In a robot's forearm a screw nut must stand above a spline nut, both on one shaft, so this part has to hold the upper one true to the lower. Datum: the forearm's rim z = 0 and the shaft's axis; mm.

- Forearm: four posts, 18 wide and level with the rim, their inner ends bored to 92, true to the lower nut. Each has an M6 thread, on a 108 circle at 40, 105, 255 and 320°.
- Upper nut's bearing: body 66 across, from z = 1 to 29; above that a flange 86 across that rests at z = 29. Its six M5 screws lie on a 75 circle, the first at 30°, and reach 9 below the flange.
- A pulley 62.5 across hangs under the nut, its top at z = -3, and a belt runs out between the posts, its upper edge at z = -4.5; keep both clear.
- Lift force 1.6 kN up or down; a crash leaves 6 kN downward.
- Yearly: 300.

Everything here is round and has to share one axis, so I turn it from 6061. The locating spigot and the nut's bore can then be cut true to each other.

The spigot is 91.94 across and enters the forearm's 92 bore by 3 mm, short enough to stay clear of the belt. The bore is 66 right through, and the top face stands 29 above the rim.

Between the 66 bore and the 92 outside is a 13 mm wall. It takes the M5 threads on their 75 circle, with 2 mm of metal left towards the bore. The threads are blind and 10 deep for 9 mm of screw.

A flange 122 across and 10 thick carries the four M6 screws; their heads clear the body by 3 mm. In a crash the 6 kN presses the part down on the forearm, and the screws see the 1.6 kN of upward lift, up to 600 N on one, since they are not evenly spaced.

CAD program (build123d, mm):

```python
"""Nut bracket."""

import math
from types import SimpleNamespace as Sizes
from build123d import *

STROKE = 200
OVERTRAVEL = 1  # of the quill, up to each bumper
LEAD_IN = 0.5
PITCH = {3: 0.5, 4: 0.7, 5: 0.8, 6: 1, 8: 1.25, 10: 1.5, 16: 2}  # ISO 261 coarse
CLEAR = {3: 3.4, 4: 4.5, 5: 5.5, 6: 6.6, 8: 9, 10: 11, 16: 18}  # ISO 273
SHORT_THREAD = 10


def circle_of(count, pcd, first=0, centre=(0, 0)):
    return on_circle(pcd, [first + 360 * k / count for k in range(count)], centre)


def on_circle(pcd, angles, centre=(0, 0)):
    return [(centre[0] + pcd / 2 * math.cos(math.radians(a)), centre[1] + pcd / 2 * math.sin(math.radians(a))) for a in angles]


RIM_Z = 478
QUILL_Z = (297, 759)
UPPER_COLLAR = (45, 16)
BUFFER_RING_T = 10
BUFFER_RINGS = 2
BUFFER_SEAT_T = 3
BUFFER_PLATE_T = 4
STRIKE_Z = QUILL_Z[1] - UPPER_COLLAR[1] - STROKE - OVERTRAVEL
BUFFER_Z = STRIKE_Z - BUFFER_PLATE_T - BUFFER_RINGS * BUFFER_RING_T
NUT_BODY = 66
NUT_FLANGE_T = 8
NUT_SCREWS = circle_of(6, 75, 30)
SCREW_NUT = Sizes(d=50, length=58, ring=(8, 44), screw=6, screws=circle_of(6, 38), z=BUFFER_Z - BUFFER_SEAT_T - 44)
SCREW_SEAT_Z = SCREW_NUT.z + SCREW_NUT.ring[1] - NUT_FLANGE_T
NUT_BRACKET_D, NUT_BRACKET_T, NUT_BRACKET_BODY, NUT_BRACKET_PILOT_H = 122, 10, 92, 3
NUT_BRACKET_ANGLES, NUT_BRACKET_PCD = (40, 105, 255, 320), 108
CUT = Mode.SUBTRACT


def outline(points, plane=Plane.XY):
    """A closed sketch through (u, v) or (u, v, corner radius)."""
    with BuildSketch(plane) as sketch:
        Polygon(*[p[:2] for p in points], align=None)
        for u, v, radius in (p for p in points if len(p) > 2):
            fillet(sketch.vertices().sort_by_distance((u, v, 0))[0], radius)
    return sketch.sketch


def turned(profile, x=0, y=0, mode=Mode.ADD):
    """Revolves (r, z) points about an upright axis."""
    revolve(outline(profile, Plane((x, y, 0), (1, 0, 0), (0, -1, 0))), Axis((x, y, 0), (0, 0, 1)), mode=mode)


def disc(d, z0, z1, at=((0, 0),), mode=Mode.ADD, on=Plane.XY):
    with Locations(*[on.location * Pos(x, y, (z0 + z1) / 2) for x, y in at]):
        Cylinder(d / 2, abs(z1 - z0), mode=mode)


def hole(d, z0, z1, at=((0, 0),), on=Plane.XY):
    disc(d, z0, z1, at, CUT, on)


def tapped(d, z, deep, at, on=Plane.XY):
    """Blind threads from the face at z; the core hole runs three pitches further."""
    hole(d, z, z + deep, at, on)
    hole(round(d - PITCH[d] + 0.01, 1), z, z + deep + math.copysign(3 * PITCH[d], deep), at, on)


NUT_BRACKET_SCREWS = on_circle(NUT_BRACKET_PCD, NUT_BRACKET_ANGLES)


def chamfered(points, size=LEAD_IN):
    """A profile whose corners marked with a third entry, "c", are broken."""
    out = []
    for before, p, after in zip(points[-1:] + points, points, points[1:] + points):
        here = Vector(*p[:2])
        out += [tuple(here + (Vector(*q[:2]) - here).normalized() * size)[:2] for q in (before, after)] if p[2:] == ("c",) else [p]
    return out


NUT_BRACKET_H = SCREW_SEAT_Z - RIM_Z
NUT_BRACKET_PROFILE = chamfered([(NUT_BODY / 2, -NUT_BRACKET_PILOT_H, "c"), (NUT_BRACKET_BODY / 2 - 0.03, -NUT_BRACKET_PILOT_H, "c"), (NUT_BRACKET_BODY / 2 - 0.03, 0),
                                 (NUT_BRACKET_D / 2, 0, "c"), (NUT_BRACKET_D / 2, NUT_BRACKET_T, "c"), (NUT_BRACKET_BODY / 2, NUT_BRACKET_T),
                                 (NUT_BRACKET_BODY / 2, NUT_BRACKET_H, "c"), (NUT_BODY / 2, NUT_BRACKET_H, "c")])

with BuildPart() as bracket:
    turned(NUT_BRACKET_PROFILE)
    hole(CLEAR[6], 0, NUT_BRACKET_T, NUT_BRACKET_SCREWS)
    tapped(5, NUT_BRACKET_H, -SHORT_THREAD, NUT_SCREWS)

result = bracket.part
```
